I need the short bracket that carries the left handrail post beside our treadmill frame. It joins the outer face of a steel side beam, 120 mm high; take that face and the beam's underside as datums. A steel pad, 140 along the beam by 110 across and 12 thick, sits on top of your part. Its centre is 85 mm out from the face and its underside 60 mm above the beam's underside. Four M10 screws pass through the pad, 52 mm either side of its centre along the beam, and may stand 1 mm out below it. Two small steel arms are fixed to your part's flanks, 40 mm out. Nothing may hang below the beam.

Worst load: 500 N sideways on the rail, 1.3 m above your part's axis and 1.33 m along the beam from the post. Indoors. 60 a year.

The load is mostly moment: 500 N × 1.3 m = 650 N m bending it in the vertical plane, and 500 × 1.33 = 665 N m in the horizontal plane. A section equally strong both ways suits that, and it must also resist twist when someone leans down on the rail. So it is a square tube, 60 × 60 × 5 in S235. The 60 height fills the space between the beam's underside and the pad.

With its rounded corners its section modulus is 16,800 mm³, so both moments together give at most about 78 MPa at a corner, a third of the 235 MPa at which the steel yields. The 60 width keeps the walls 17 mm inside the edges of the M10 screws, and the flat flanks take the two arms.

At 130 mm long it ends 10 mm short of the pad's outer edge, which leaves a ledge for the weld. A square saw cut at each end is all the work; it needs no holes.

CAD program (CadQuery, mm):

```python
"""Post stub, drawn on end: z runs outward from the beam's face at z = 0, y is up, and the beam's underside lies at y = -30."""

import cadquery as cq

OUTRIGGER = (60, 60, 5)
STUB_LENGTH = 130


def box_tube(width, height, wall, length):
    outer = cq.Workplane("XY").rect(width, height).extrude(length).edges("|Z").fillet(2 * wall)
    inner = (
        cq.Workplane("XY")
        .rect(width - 2 * wall, height - 2 * wall)
        .extrude(length)
        .edges("|Z")
        .fillet(wall)
    )
    return outer.cut(inner)


result = box_tube(*OUTRIGGER, STUB_LENGTH)
```
